- Keeps water out where a rubber cord enters a plug; IP67.
- Seat: a bore 51 mm across in a nylon neck. Its floor is a cone, opening from 38.5 to 51 mm over 2.5 mm, measured from the cone's narrow end.
- A steel washer, 40 mm bore and 1.9 mm thick, presses on the gland's back, 10 mm from that same datum, and moves forward by up to 3 mm. It must not fall off while the plug is being wired.
- Cords of 32 to 36.8 mm pass directly. For thinner ones a removable bush fits inside: 38 mm across, 10 mm long, with a groove round its middle 0.7 mm deep, 4 mm wide narrowing to 2.5 mm.
- The cord's pull is taken elsewhere.
- Yearly need: 20,000.

The rubber has 3 mm of stroke to reach a 32 mm cord. Its volume stays constant, so with a 38 mm bore and a 52 mm outside its length must fall to about 10 × (26² − 19²) / (25.5² − 16²) = 8.0 mm. Contact comes after some 2 mm, and the rest of the stroke builds pressure. That asks for soft rubber: chloroprene of 40 Shore A, which also stands weather.

The outside is 1 mm larger than the bore, so the gland stays in its seat; cords over about 35.5 mm need it slid on first. Its front follows the cone, which drives the rubber inward as it is pressed. A rib 0.7 mm high in the bore snaps into the bush's groove; without the bush it is the first line to touch the cord. A collar 41 mm across at the back holds the washer by its 40 mm bore. The shape is compression moulded.

The part in CadQuery (millimetres):

```python
"""Cord gland. 40 Shore A, for cords of 32 to 36.8: it swells on to the thinnest after 1.8 of the washer's 3 mm. The collar keeps the washer."""

import cadquery as cq

PLAY = 0.25
CORD_R = 19.25  # passes cords of 26.7 to 36.8
RUBBER_TIGHT = 0.5
SEAT_R = 25.5
SEAT_CONE = 2.5
GLAND_L = 10
GLAND_BORE_R = 19
RIB_Z, RIB_H, RIB_W = GLAND_L / 2, 0.7, (4, 2.5)  # the gland's sealing rib, which also keeps the bush
STEEL_T, WASHER_BORE_R = 1.9, 20

RIB = [(GLAND_BORE_R - k * RIB_H, RIB_Z + side * RIB_W[k] / 2) for side, k in ((1, 0), (1, 1), (-1, 1), (-1, 0))]

r, collar_r, top = SEAT_R + RUBBER_TIGHT, WASHER_BORE_R + RUBBER_TIGHT, GLAND_L + STEEL_T - PLAY

result = (
    cq.Workplane("XZ")
    .moveTo(GLAND_BORE_R, 0)
    .lineTo(CORD_R, 0)
    .lineTo(r, SEAT_CONE)
    .lineTo(r, GLAND_L - 0.5)
    .tangentArcPoint((-0.5, 0.5))
    .lineTo(collar_r, GLAND_L)
    .lineTo(collar_r, top - 0.7)
    .tangentArcPoint((-0.7, 0.7))
    .lineTo(GLAND_BORE_R + 0.5, top)
    .tangentArcPoint((-0.5, -0.5))
    .polyline(RIB, includeCurrent=True)
    .close()
    .revolve(360, (0, 0), (0, 1))
)
```
